The back of a scroll chuck needs closing against chips, and the same part must keep the scroll ring from dropping away from the jaws. From the chuck's back face, the chamber is 127 mm across; its hub, 72 mm outside and 53 mm inside, ends at 10 mm, and long bars pass through it. The scroll's flat underside is at 30.97 mm, from 36 to 42 mm radius. Three pinions lie radially at 21.5 mm height: their teeth come down to 9.15 mm, and their 10 mm inner journals cross from 29 to 42 mm radius. A mounting plate reaches 3.5 mm into the back. Gripping pushes the scroll away from this part, so loads are light. 1,500 a year.

A plate closes the chamber and a tubular skirt on it supports the scroll. One iron casting gives both, turned on the fitting faces and drilled.

The plate is 126.8 mm across with a 53 mm bore. Its back is at 4.5 mm, 1 mm clear of the mounting plate. Outside the skirt its inner face is at 8.8 mm, about 0.35 mm below the pinions' teeth.

The skirt is 83 mm outside and 73 mm inside, so it passes round the hub. It ends 0.05 mm below the scroll, which can turn but not drop. Three notches 12 mm wide let the pinion journals through with 1 mm on each side.

Three countersunk M4 screws at 31.8 mm radius hold the cover to the hub. Their heads lie flush, since there is only 1 mm behind them.

The part in OpenSCAD (millimetres):

```openscad
// Chuck cover.

$fn = 192;

CAP_HOLE = 4.5;  // clearance hole, M4
END_PLAY = 0.05;
EDGE = 0.5;
CHUCK_BORE = 53;
CHAMBER_D = 127;
CHAMBER_Z = 44.9;
CHUCK_HUB_D = 72;
CHUCK_HUB_Z = 10;
SCROLL_D = 126;
SCROLL_TEETH = 48;
PINION_TEETH = 8;
BEVEL_ANGLE = 30;
BEVEL_START = 42;
BEVEL_PLAY = 0.15;
PINION_Z = 21.5;
COVER_T = 5.5;
COVER_SKIRT_D = 83;
COVER_NOTCH = 12;
COVER_SCREW_R = 31.8;
COVER_SINK = 9;
COVER_RIM_Z = 8.8;  // clear of the pinions' teeth
BEVEL_MODULE = SCROLL_D / SCROLL_TEETH;
PINION_R = BEVEL_MODULE * PINION_TEETH / 2;
VEE_RISE = (PINION_R + (PI * BEVEL_MODULE / 2 + BEVEL_PLAY) / 2 / tan(BEVEL_ANGLE)) / (SCROLL_D / 2);
SCROLL_BACK = PINION_Z + VEE_RISE * BEVEL_START;
eps = 0.01;

back = CHUCK_HUB_Z - COVER_T;
top = SCROLL_BACK - END_PLAY;

module cover_section() {
    rim = (CHAMBER_D - 0.2) / 2;
    skirt = COVER_SKIRT_D / 2;
    hub = (CHUCK_HUB_D + 1) / 2;
    polygon([
        [CHUCK_BORE / 2, back],
        [rim - EDGE, back], [rim, back + EDGE],
        [rim, COVER_RIM_Z - EDGE], [rim - EDGE, COVER_RIM_Z],
        [skirt, COVER_RIM_Z],
        [skirt, top - EDGE], [skirt - EDGE, top],
        [hub + EDGE, top], [hub, top - EDGE],
        [hub, CHUCK_HUB_Z],
        [CHUCK_BORE / 2, CHUCK_HUB_Z]
    ]);
}

// countersunk from below, through the cover's floor
module screw_hole() {
    translate([0, 0, -eps])
        cylinder(h = COVER_T + 2 * eps, d = CAP_HOLE);
    translate([0, 0, -eps])
        cylinder(h = COVER_SINK / 2 + eps, r1 = COVER_SINK / 2 + eps, r2 = 0);
}

module cover() {
    difference() {
        rotate_extrude() cover_section();

        // notches for the pinions
        for (a = [60, 180, 300])
            rotate([0, 0, a])
                translate([0, -COVER_NOTCH / 2, PINION_Z - COVER_NOTCH / 2])
                    cube([BEVEL_START, COVER_NOTCH, CHAMBER_Z - PINION_Z + COVER_NOTCH / 2]);

        for (a = [0, 120, 240])
            rotate([0, 0, a])
                translate([COVER_SCREW_R, 0, back])
                    screw_hole();
    }
}

cover();
```
